The link between shoulder and elbow of a painting robot, 1,000 a year. x runs outward from the forearm's centre plane, y forward, z up from the shoulder axis.

- Shoulder gearbox, z = 0: its output ends at x = 79.5, 118 mm across, with nine M10 screws on an 84 mm circle. Its fixed case is 136 mm across up to x = 72; its screw heads reach x = 60.
- Elbow gearbox, z = 614: output at x = 101, 94 mm across, nine M8 on 66 mm. Case 113 mm across up to x = 94; screw heads to x = 83.
- On both circles the first screw points forward. Screws and a central grease nipple go in from outside.
- Two 32 mm conduits run up the outer side at y = ±22, resting on x = 168. Clamps at z = 205 and 335 each have two M5 screws at y = 0, 20 mm apart along z.
- Peak torque 1,000 N·m at the shoulder, 600 at the elbow. Every kilogram loads the shoulder.

Low weight and high torque call for a closed hollow section, and only cores can make one in a single piece. So the arm is an A356 sand casting, cast on its side round three cores and milled from both sides.

At mid-length it is about 61 x 100 mm with 8 mm walls. The full 1,000 N·m gives about 21 MPa there, so stiffness has decided the walls rather than strength.

Each end is a round hub, 162 and 148 mm across. Its inner recess clears the gearbox case by 2 mm all round, then a 3 mm register centres the output. The screws bear on floors 20 and 16 mm thick. Scoops of 104 and 84 mm, open to the outside, let in screws and key.

Two raised pads are milled at x = 168 for the conduit clamps. Flats on the hubs take the casting's risers and later the vises. Each hub also has a 4 mm hole for a gauge that sets the joint's zero.

The model, in CadQuery:

```python
"""Lower arm."""

import math
import cadquery as cq

ARM_LENGTH = 614
LEAD_IN = 0.5
CLEAR = {8: 9, 10: 11}
ZERO_D, ZERO_DEPTH = 4, 5  # at an axis's zero, two such holes, one on each side of the joint, take the two pins of a gauge

BIG_GEAR = dict(body=136, out=47.5, out_d=118, out_pcd=84, out_count=9, out_bolt=10, hub=20)
SMALL_GEAR = dict(body=113, out=43, out_d=94, out_pcd=66, out_count=9, out_bolt=8, hub=16)
SADDLE = 55  # from a main motor's face to its reducer's seat
REGISTER = 3  # depth of the recess that centres a reducer's output
SHOULDER_MOTOR_X = -23
SHOULDER_GEAR_X = SHOULDER_MOTOR_X + SADDLE
ELBOW_MOTOR_X = 3
ELBOW_GEAR_X = ELBOW_MOTOR_X + SADDLE
ARM_ROWS = [(-74, 74, 106, -74, 74, 4), (20, 74, 124, -73, 73, 4), (70, 78, 150, -67, 67, 4), (130, 92, 161, -57, 57, 4), (200, 103, 163, -52, 52, 4), (320, 104, 165, -50, 50, 4), (430, 103, 167, -50, 50, 4), (490, 97, 160, -53, 53, 4), (545, 92, 146, -61, 61, 4), (600, 93, 140, -67, 67, 4), (682, 95, 138, -68, 68, 4)]
ARM_ROOM = [(38, 106, 122, -30, 30, 2.5), (80, 100, 143, -48, 48, 3), (135, 101, 153, -48, 48, 3.5), (200, 111, 155, -44, 44, 3.5), (320, 112, 157, -42, 42, 3.5), (430, 111, 159, -42, 42, 3.5), (490, 105, 151, -44, 44, 3.5), (540, 110, 139, -42, 42, 3), (584, 120, 134, -26, 26, 2.5)]
LOWER_HUB = dict(gear=BIG_GEAR, z=0, d=162, face=62, rim=96, seat=SHOULDER_GEAR_X + BIG_GEAR["out"], scoop=104)
UPPER_HUB = dict(gear=SMALL_GEAR, z=ARM_LENGTH, d=148, face=85, rim=122, seat=ELBOW_GEAR_X + SMALL_GEAR["out"], scoop=84)
ARM_WEB = [(48, 112), (48, 142), (104, 176), (104, 70), (70, 70), (70, 104)]
ARM_LUG = [(67, 474), (67, 528), (104, 545), (104, 462)]
ARM_WEB_T, ARM_LUG_T = 30, 34
HUB_COLLAR_D, HUB_COLLAR_X = 98, 154  # round the upper hub's scoop
HUB_FLAT = (28, 30)
HUB_EDGE = 0.8  # what facing leaves of the chamfer that is cast on each hub
CLAMP_Z, CLAMP_PAD_X, CLAMP_PITCH = (205, 335), 168, 20


def section(z, x0, x1, y0, y1, n, slope):
    """The outline across Z at z: x0 to x1 wide, y0 to y1 high. n: 2 an ellipse, 3 full, 6 nearly square. Both halves lean in from the middle by slope, the draft."""
    x, half, edges = (x0 + x1) / 2, (x1 - x0) / 2, []
    for high in (y1, y0):
        lean = min(slope * abs(high), 0.6 * half)
        turns = [k * math.pi / 400 for k in range(401)]
        rise = [abs(math.sin(t)) ** (2 / n) if 0 < k < 400 else 0 for k, t in enumerate(turns)]
        fine = [cq.Vector(x + (half - lean * r) * math.copysign(abs(math.cos(t)) ** (2 / n), math.cos(t)), high * r, z) for t, r in zip(turns, rise)]
        run = [0]
        for a, b in zip(fine, fine[1:]):
            run.append(run[-1] + (b - a).Length)
        points, i = [fine[0]], 0
        for k in range(1, 12):
            s = run[-1] * k / 12
            while run[i + 1] <= s:
                i += 1
            points.append(fine[i] + (fine[i + 1] - fine[i]) * ((s - run[i]) / (run[i + 1] - run[i])))
        points.append(fine[-1])
        ways = [cq.Vector(-lean, way * high, 0).normalized() * (run[-1] / 12) for way in (1, -1)]
        edges.append(cq.Edge.makeSpline(points, tangents=ways, parameters=list(range(13)), scale=False))
    return cq.Wire.assembleEdges(edges)


def rounded(row, depth):
    """Rows that close an end over depth, as a barrel about x."""
    z, x0, x1, y0, y1, n = row
    return [(z + depth * (1 - math.sqrt(1 - f * f)), x0, x1, y0 * f, y1 * f, n) for f in (0.12, 0.2, 0.3, 0.4, 0.5, 0.6, 0.7, 0.8, 0.87, 0.93, 0.97, 0.99, 1)]


def even(rows):
    """Rows at even steps, on curves that pass through the given ones and never overshoot them: a loft through uneven sections bulges."""
    steps = [math.hypot(b[0] - a[0], max(abs(v - u) for u, v in zip(a[1:5], b[1:5]))) for a, b in zip(rows, rows[1:])]
    rates = [[(v - u) / h for u, v in zip(a, b)] for a, b, h in zip(rows, rows[1:], steps)]
    slopes = [rates[0], *([2 * p * q / (p + q) if p * q > 0 else 0 for p, q in zip(a, b)] for a, b in zip(rates, rates[1:])), rates[-1]]
    out, count = [], min(max(round(sum(steps) / 15), 20), 40)
    for i in range(count):
        s, k = i * sum(steps) / (count - 1), 0
        while k < len(steps) - 1 and s > steps[k]:
            s, k = s - steps[k], k + 1
        t, h = s / steps[k], steps[k]
        out.append([(1 + 2 * t) * (1 - t) ** 2 * a + t * (1 - t) ** 2 * h * p + t * t * (3 - 2 * t) * b + t * t * (t - 1) * h * q for a, b, p, q in zip(rows[k], rows[k + 1], slopes[k], slopes[k + 1])])
    return out


def body(rows, draft=1.5):
    """A smooth solid along Z through rows (z, x0, x1, y0, y1, n)."""
    rows = even(rows)
    near = [(rows[max(k - 1, 0)], rows[min(k + 1, len(rows) - 1)]) for k in range(len(rows))]
    steep = [min(math.hypot(1, max(abs(b[1] - a[1]), abs(b[2] - a[2])) / (b[0] - a[0])), 4) for a, b in near]
    wires = [section(*r, math.tan(math.radians(draft)) * s) for r, s in zip(rows, steep)]
    return cq.Workplane(obj=cq.Solid.makeLoft(wires))


def turned(points, z):
    """A section of (x, radius) turned about a joint's axis, which lies along x at height z."""
    return cq.Workplane("XY", origin=(0, 0, z)).polyline(points).close().revolve(360, (0, 0), (1, 0))


def arm_rib(points, thickness):
    """A lug on the arm's inner side, with draft to both sides of the parting."""
    shape = cq.Sketch().face(cq.Wire.makePolygon([cq.Vector(*p) for p in points], close=True)).vertices().fillet(5)
    return cq.Workplane("XZ").placeSketch(shape).extrude(thickness / 2, taper=3).mirror("XZ", union=True)


arm = body(rounded(ARM_ROWS[0], 74) + ARM_ROWS[1:-1] + rounded(ARM_ROWS[-1], -68)[::-1])

for hub in (LOWER_HUB, UPPER_HUB):
    z, r, face, rim = hub["z"], hub["d"] / 2, hub["face"], hub["rim"]
    boss = turned([(face, 0), (face, r - HUB_EDGE), (face + HUB_EDGE, r), (rim, r), (rim + 8, r - 22), (rim + 10, 0)], z)
    arm = arm.union(boss.edges(cq.selectors.NearestToPointSelector((rim, 0, z))).fillet(6))
    # flats for the risers and the vises
    flat = (
        cq.Workplane("XZ", origin=(face + HUB_FLAT[0] / 2 + 1, -(r - 7.5), z))
        .placeSketch(cq.Sketch().rect(*HUB_FLAT).vertices().fillet(3))
        .extrude(8, taper=3)
    )
    arm = arm.union(flat).union(flat.mirror("XZ"))

rim = UPPER_HUB["rim"]
collar = turned([(rim, 0), (rim, HUB_COLLAR_D / 2), (HUB_COLLAR_X, HUB_COLLAR_D / 2), (HUB_COLLAR_X + 8, 0)], ARM_LENGTH)
arm = arm.union(collar.edges(cq.selectors.NearestToPointSelector((HUB_COLLAR_X, 0, ARM_LENGTH))).fillet(4))
arm = arm.union(arm_rib(ARM_WEB, ARM_WEB_T))
arm = arm.union(arm_rib(ARM_LUG, ARM_LUG_T))
for z in CLAMP_Z:
    pad = (
        cq.Workplane("YZ", origin=(CLAMP_PAD_X - 9, 0, z))
        .placeSketch(cq.Sketch().rect(22, CLAMP_PITCH + 22).vertices().fillet(10.9))
        .extrude(9, taper=3)
    )
    arm = arm.union(pad)
arm = arm.cut(body(ARM_ROOM, draft=0))

for hub in (LOWER_HUB, UPPER_HUB):
    gear, z, face, seat = hub["gear"], hub["z"], hub["face"], hub["seat"]
    mouth = seat - REGISTER
    # room for the reducer, and the recess that locates its output, with its lead-in
    arm = arm.cut(turned([
        (face, 0),
        (face, gear["body"] / 2 + 2),
        (mouth, gear["body"] / 2 + 2),
        (mouth, gear["out_d"] / 2 + LEAD_IN),
        (mouth + LEAD_IN, gear["out_d"] / 2),
        (seat, gear["out_d"] / 2),
        (seat, 0),
    ], z))
    arm = arm.cut(cq.Workplane("YZ", origin=(seat + gear["hub"], 0, z)).circle(hub["scoop"] / 2).extrude(60))
    # screw holes and the grease inlet in the wall that a reducer's output is bolted to
    wall = cq.Workplane("YZ", origin=(seat, 0, z))
    arm = arm.cut(wall.polarArray(gear["out_pcd"] / 2, 0, 360, gear["out_count"]).circle(CLEAR[gear["out_bolt"]] / 2).extrude(gear["hub"]))
    arm = arm.cut(cq.Workplane("YZ", origin=(seat, 0, z)).circle(3).extrude(gear["hub"]))

clamp_screws = [(0, z + dz) for z in CLAMP_Z for dz in (-CLAMP_PITCH / 2, CLAMP_PITCH / 2)]
arm = arm.cut(cq.Workplane("YZ", origin=(CLAMP_PAD_X, 0, 0)).pushPoints(clamp_screws).circle(2.5).extrude(-16))

for hub, sign in ((LOWER_HUB, 1), (UPPER_HUB, -1)):
    zero_hole = (
        cq.Workplane("XY", origin=(hub["face"] + 8, sign * (hub["d"] / 2 + 0.5), hub["z"]))
        .polyline([(0, 0), (ZERO_D / 2, 0), (ZERO_D / 2, -sign * ZERO_DEPTH), (0, -sign * (ZERO_DEPTH + 0.3 * ZERO_D))])
        .close()
        .revolve(360, (0, 0), (0, 1))
    )
    arm = arm.cut(zero_hole)

result = arm
```
